- Carries the tyre of a 60 kg outdoor robot.
- Datum: the wheel hub's mounting face, which is also the tyre's middle plane.
- Tyre: 50-203 with inner tube, bead seat Ø203 mm. It is levered on by hand. The Schrader valve, Ø8, is bent to point outward, 68 mm from the axis.
- Hub: pilot Ø49.9 mm, eight M4 threads, 6 mm deep, on Ø68 mm.
- Load: about 310 N upright, 60 N m of drive torque.
- Room: inward, a swinging arm 32 mm from the datum; outward, not past the tyre at 26 mm.
- Quantity: 100 a year.

At 100 a year a casting tool doesn't pay, so the rim is turned in one piece from a sawn billet of 6061 and then drilled.

The tyre shapes the barrel: Ø203 seats, Ø220 flanges 2.5 mm thick, 36 mm over all. Flanges that stand 8.5 mm above the seat would stop a bead being levered on. A well 12 mm wide and 6 mm deep lets one side drop in while the other passes over. The valve hole, Ø8.5, lies in this well.

The disc is 4 mm thick and starts at the middle plane, so the load passes straight into the hub. Torque puts only 60 / (8 × 0.034) = 220 N on each screw. Eight 28 mm holes on a 62 mm radius lighten the disc, with 19 mm of metal between them. The bent valve is reached through one of them.

CAD program (FreeCAD, mm):

```python
"""Rim. z runs outward along the axle from the robot's middle: the hub's mounting face, the datum, lies at z = 214 (TYRE_MID)."""

import math
import FreeCAD as App
import Part
from FreeCAD import Vector

TYRE_MID = 214
VALVE_HOLE = 8.5
VALVE_AT = 209
RIM_D, BEAD_D, RIM_IN, RIM_OUT, DISC_T = 220, 203, 196, 232, 4  # ISO 5775 bead seat 203
WELL_R, WELL_IN, WELL_OUT = BEAD_D / 2 - 6, 204, 216  # one side of a bead drops into it, so that the other passes the flange
RIM_HOLES, RIM_HOLE_D, RIM_HOLE_R, RIM_SCREW_R, HUB_PILOT_D = 8, 28, 62, 34, 50


def polar(r, angle):
    return r * math.cos(math.radians(angle)), r * math.sin(math.radians(angle))


def section(corners):
    """Half the section of a round piece, from corners (radius, z); a negative third number chamfers the corner."""
    points = []
    for before, here, after in zip(corners[-1:] + corners, corners, corners[1:] + corners[:1]):
        p = Vector(here[0], 0, here[1])
        if len(here) > 2:
            for other in (before, after):
                along = (Vector(other[0], 0, other[1]) - p).normalize()
                points.append(p + along * -here[2])
        else:
            points.append(p)
    return Part.Face(Part.makePolygon(points + points[:1]))


def circle_of(r, count, start=0):
    return [polar(r, start + 360 * k / count) for k in range(count)]


CLEAR = {2: 2.4, 3: 3.4, 4: 4.5, 5: 5.5, 6: 6.6, 8: 9}


def make_rim():
    r, seat, face = RIM_D / 2, BEAD_D / 2, TYRE_MID + DISC_T
    profile = section([(HUB_PILOT_D / 2, TYRE_MID, -0.5), (WELL_R - 2, TYRE_MID), (WELL_R - 2, WELL_IN - 2), (seat - 2.5, WELL_IN - 2), (seat - 2.5, RIM_IN, -1), (r, RIM_IN, -0.8),
                       (r, RIM_IN + 2.5), (seat, RIM_IN + 2.5), (seat, WELL_IN), (WELL_R, WELL_IN), (WELL_R, WELL_OUT), (seat, WELL_OUT),
                       (seat, RIM_OUT - 2.5), (r, RIM_OUT - 2.5), (r, RIM_OUT, -0.8), (seat - 1, RIM_OUT), (seat - 4.5, face + 4), (87, face), (HUB_PILOT_D / 2, face)])
    rim = profile.revolve(Vector(0, 0, 0), Vector(0, 0, 1), 360)
    holes = [Part.makeCylinder(RIM_HOLE_D / 2, DISC_T, Vector(x, y, TYRE_MID)) for x, y in circle_of(RIM_HOLE_R, RIM_HOLES)]
    holes += [Part.makeCylinder(CLEAR[4] / 2, DISC_T, Vector(x, y, TYRE_MID)) for x, y in circle_of(RIM_SCREW_R, RIM_HOLES)]
    holes.append(Part.makeCylinder(VALVE_HOLE / 2, 12, Vector(seat, 0, VALVE_AT), Vector(-1, 0, 0)))
    return rim.cut(holes)


result = make_rim()
Part.show(result)
```
